Body of a small electric motor that drives a drone's winch. Datum: the winch support's outer face, z = 0, with z pointing away from the drum on the motor's axis.

- Support: a 150 mm pocket open at z = 0, and six M5 threads on a 161 mm circle.
- Stator: 85 mm outside, 23 mm long, from z = 11 to 34. Its windings stand out 5.5 mm at each end, and its heat must get away.
- Front bearing: 15 × 28 × 7 mm, from z = -6 to 1. The shaft's end reaches z = -10, and an 8 mm hexagon rod enters it from the drum.
- End shield: closes the motor at z = 46 with an 85 mm spigot 2 mm deep and four M4 screws on a 95 mm circle. It also carries a brake.
- A cover with a 145 mm bore goes over the body from z = 5.
- A 6.5 mm cable leaves sideways at z = 40.
- Torque: 4 N m at most.
- 50 a year.

What matters is that stator and bearing run true to each other, since the rotor turns inside a narrow gap. Both seats are therefore bored in one chucking, from 6061 bar, which also carries the stator's heat to the outside.

The stator is bonded in an 85.1 mm bore against a shoulder at z = 11. The same bore centres the end shield. The body is 104 mm across, so its wall is 9.45 mm. The M4 threads on the 95 mm circle need that thickness, and the torque alone would not.

The bearing sits in a hub that dips into the support's pocket, which keeps the motor short. A lip with a 24 mm opening holds its outer ring and lets the shaft's end through. A 149.9 mm pilot, 2 mm high, centres the housing in the pocket, and a 172 mm flange, 5 mm thick, takes the six M5 screws. A 7 mm side hole at z = 40 passes the cable.

The model, in OpenSCAD:

```openscad
// Winch motor housing.

$fn = 240;
eps = 0.01;

function ring_of(radius, count, first = 0) =
    [for (k = [0 : count - 1]) radius * [cos(first + k * 360 / count), sin(first + k * 360 / count)]];

PITCH = 0.7;      // M4
TAP_DRILL = 3.3;  // M4
CLEAR = 5.5;      // M5
BOND = 0.1;
LEAD = 0.4;  // lead-in chamfer
TIGHT = 0.02;  // press fit, on the diameter; the bearing's seat takes half of it
BEARING_6902 = [15, 28, 7, 19.2];
HEAD_D = 172;
HEAD_POCKET = 150;
HEAD_SCREWS = ring_of(80.5, 6);
CAN_D = 104;
CAN_L = 46;
CAN_FLANGE_T = 5;
CAN_PILOT = 2;
CAN_FLOOR = 1;
CAN_LEAD = [40, 7];  // height, diameter
WINCH_STATOR = [85, 63, 23];
WINCH_STATOR_Z = 11;
SHIELD_SCREWS = ring_of(47.5, 4, 45);

CAN_SEAT = (BEARING_6902[1] - TIGHT / 2) / 2;
CAN_BORE = (WINCH_STATOR[0] + BOND) / 2;
CAN_LIP = 12;
CAN_BEARING = CAN_FLOOR - BEARING_6902[2];
SHIELD_THREAD = 10;

// Profiles of [radius, z]
CAN_OUTSIDE = [
    [CAN_SEAT + 4, CAN_BEARING - 3],
    [CAN_SEAT + 8, -CAN_PILOT],
    [HEAD_POCKET / 2 - 0.05, -CAN_PILOT],
    [HEAD_POCKET / 2 - 0.05, 0],
    [HEAD_D / 2, 0],
    [HEAD_D / 2, CAN_FLANGE_T],
    [CAN_D / 2, CAN_FLANGE_T],
    [CAN_D / 2, CAN_L]
];
CAN_INSIDE = [
    [CAN_BORE + LEAD, CAN_L],
    [CAN_BORE, CAN_L - LEAD],
    [CAN_BORE, WINCH_STATOR_Z],
    [CAN_BORE - 1.2, WINCH_STATOR_Z],
    [CAN_BORE - 1.2, CAN_FLOOR],
    [CAN_SEAT + LEAD, CAN_FLOOR],
    [CAN_SEAT, CAN_FLOOR - LEAD],
    [CAN_SEAT, CAN_BEARING],
    [CAN_LIP, CAN_BEARING],
    [CAN_LIP, CAN_BEARING - 3]
];

function pilot_depth(depth) = depth + 3 * PITCH;

// A blind thread, down from z = 0, with the tap drill's hole beyond it.
module tapped(d, depth) {
    translate([0, 0, -depth])
        cylinder(d = d, h = depth + eps);
    translate([0, 0, -pilot_depth(depth)])
        cylinder(d = TAP_DRILL, h = pilot_depth(depth));
}

module can() {
    difference() {
        rotate_extrude()
            polygon(concat(CAN_OUTSIDE, CAN_INSIDE));

        for (p = HEAD_SCREWS)
            translate([p[0], p[1], -1])
                cylinder(d = CLEAR, h = CAN_FLANGE_T + 2);

        for (p = SHIELD_SCREWS)
            translate([p[0], p[1], CAN_L])
                tapped(4, SHIELD_THREAD);

        translate([0, 0, CAN_LEAD[0]])
            rotate([-90, 0, 0])
                cylinder(d = CAN_LEAD[1], h = CAN_D);
    }
}

can();
```
